A drone's rotor shaft, 12 mm in diameter, runs at up to 3,250 rpm in two 6001 ball bearings, whose outer rings sit against shoulders 16 mm apart in an aluminium hub. This part stands between the two inner rings and turns with them, while a screw in the shaft's end clamps the whole stack with about 4 kN. Between the bearings the hub's bore is 25 mm, the inner rings are about 17 mm across at their faces, the motor runs warm, and 900 are needed a year.

The clamp force must pass from one inner ring to the other without loading the balls. That makes length the important size. A spacer shorter than the 16 mm between the outer shoulders lets the screw draw the inner rings together and preload the bearings; a longer one pushes the outer rings off their shoulders. So I turn it from bar and face it to the length of the hub's shoulder.

The material is 7075-T6. It expands like the aluminium hub, so the two lengths stay matched as the motor warms; a steel spacer would grow only half as much.

The bore is 12.2 mm, which slides over the shaft and leaves the centring to the bearings. The outside is 16 mm, inside the inner ring's face, so it can't touch seal or outer ring. That leaves 84 mm² of metal, and 4 kN presses it with 48 MPa.

CAD program (CadQuery, mm):

```python
"""Bearing spacer."""

import cadquery as cq

MOTOR_BEARING = (12, 28, 8)  # 6001
BEARING_Z = (53, 77)
SPACER_D = 16
SPACER_BORE = 12.2
LOWER_SHOULDER = BEARING_Z[0] + MOTOR_BEARING[2]
SPACER_L = BEARING_Z[1] - LOWER_SHOULDER

result = (
    cq.Workplane("XY")
    .circle(SPACER_D / 2)
    .circle(SPACER_BORE / 2)
    .extrude(SPACER_L)
)
```
